- Ties the two long sides of a rectangular conveyor frame together and keeps them parallel and square.
- The long sides are aluminium profiles, 80 high, with their inner faces 1010.9 mm apart. Each inner face has a T-slot for slot-8 nuts, its centre 60 mm below the frame's top.
- Room: below the frame's top by at least 35 mm, because a chain and its brackets pass there; not below the frame's underside, 80 mm down. Along the sides, 150 mm is free.
- Load: chain tension draws the sides together with up to 1.15 kN. Someone also pushes the frame out of square when moving it.
- It has to come out again without cutting or grinding. 40 a year.

The same 40 x 80 aluminium profile does this, sawn square to 1010.9 mm. I lay it flat: 40 high and centred on the slot it fills the space from 40 to 80 mm below the top, flush with the underside. Its 80 mm width lies along the side, where it resists the frame going out of square.

Each end has two pockets, 20 mm in diameter and 15 deep, milled in the narrow faces 20 mm from the end. They take anchor connectors, whose screws lie 7.5 mm below those faces. So two screws, 65 mm apart, pull each end against the long side, and both reach the same slot. Everything unscrews.

The 1.15 kN is under 1 MPa on about 1350 mm² of section. The pockets have a 0.5 mm lead-in, and the sawn ends' edges are broken 0.3 mm for the fitter's hands.

CAD program (build123d, mm):

```python
"""Cross member, drawn on edge: z = 0 is one of its narrow faces.
In the frame it lies flat: z runs along the long sides, y is upright, and y = 0 is 60 below the frame's top."""

from build123d import *

PITCH = 15.875
SHORT_LINKS = 41
SHORT_RUN = SHORT_LINKS * PITCH
BEAM_W, BEAM_H, BEAM_R, CORE_D = 40, 80, 2, 6.8
FACE = BEAM_W / 2
UPPER_SLOT, LOWER_SLOT, LIP, SLOT_DEPTH = -20, -60, 4.5, 12.2
SLOT_HALF = [(4.25, 0), (4.25, LIP), (10, LIP), (10, 7), (4.8, SLOT_DEPTH)]
VOID_HALF = [(5.8, -12.7), (11, -7.5), (17.5, -7.5), (17.5, 7.5), (11, 7.5), (5.8, 12.7)]
CORNER_VOID, CORNER_VOID_IN = 4.5, 5
ANCHOR_D = 20
ANCHOR_DEPTH = 15
ANCHOR_END = 20
RAIL_R = 200
LEAD_IN = 0.5
EDGE_BREAK = 0.3
UP = Vector(0, 0, 1)
DOWN = Vector(0, 0, -1)
X = Vector(1, 0, 0)
UNDER = (Align.CENTER, Align.CENTER, Align.MAX)


def pair(span):
    return (-span / 2, span / 2)


def grid(length, width):
    return [(x, y) for x in pair(length) for y in pair(width)]


def both_sides(half):
    return half + [(-x, y) for x, y in reversed(half)]


def facing(at, z_dir, x_dir=None):
    return Plane(origin=at, x_dir=x_dir, z_dir=z_dir).location


def outline(points, plane=Plane.XY, radius=0):
    turning = sum(a[0] * b[1] - a[1] * b[0] for a, b in zip(points, points[1:] + points[:1]))
    with BuildSketch(plane) as sketch:
        Polygon(*(points if turning > 0 else points[::-1]), align=None)
        if radius:
            fillet(sketch.vertices(), radius)
    return sketch.sketch


def drilled(mouths, diameter, depth):
    with Locations(*mouths):
        Cylinder(diameter / 2, depth, align=UNDER, mode=Mode.SUBTRACT)


def countersunk(mouths, diameter, edge=EDGE_BREAK):
    with Locations(*mouths):
        Cone(diameter / 2, diameter / 2 + edge, edge, align=UNDER, mode=Mode.SUBTRACT)


def seat(mouths, diameter, depth):
    """A fitting bore with its lead-in."""
    drilled(mouths, diameter, depth)
    countersunk(mouths, diameter, LEAD_IN)


def profile_section(plane=Plane.XY):
    """Profile 40 x 80, hanging from its top face."""
    groove = outline(both_sides(SLOT_HALF))
    mouths = [(0, 0, 180), (0, -BEAM_H, 0)] + [(s * FACE, z, s * 90) for s in (-1, 1) for z in (UPPER_SLOT, LOWER_SLOT)]
    with BuildSketch(plane) as section:
        with Locations((0, -BEAM_H / 2)):
            RectangleRounded(BEAM_W, BEAM_H, BEAM_R)
            Polygon(*both_sides(VOID_HALF), align=None, mode=Mode.SUBTRACT)
            with Locations(*grid(BEAM_W - 2 * CORNER_VOID_IN, BEAM_H - 2 * CORNER_VOID_IN)):
                Rectangle(CORNER_VOID, CORNER_VOID, mode=Mode.SUBTRACT)
        with Locations((0, UPPER_SLOT), (0, LOWER_SLOT)):
            Circle(CORE_D / 2, mode=Mode.SUBTRACT)
        with Locations(*[Location((x, y, 0), turn) for x, y, turn in mouths]):
            add(groove, mode=Mode.SUBTRACT)
    return section.sketch


CROSS_L = SHORT_RUN + 2 * RAIL_R - BEAM_W
ANCHORS = [facing((s * (CROSS_L / 2 - ANCHOR_END), 0, z), way, X * s) for s in (-1, 1) for z, way in ((0, UP), (-BEAM_H, DOWN))]

with BuildPart() as member:
    Box(CROSS_L, BEAM_W, BEAM_H, align=UNDER)
    chamfer(member.faces().filter_by(Axis.X).edges(), EDGE_BREAK)
    extrude(profile_section(Plane.YZ), amount=CROSS_L / 2, both=True, mode=Mode.INTERSECT)
    seat(ANCHORS, ANCHOR_D, ANCHOR_DEPTH)

result = member.part
```
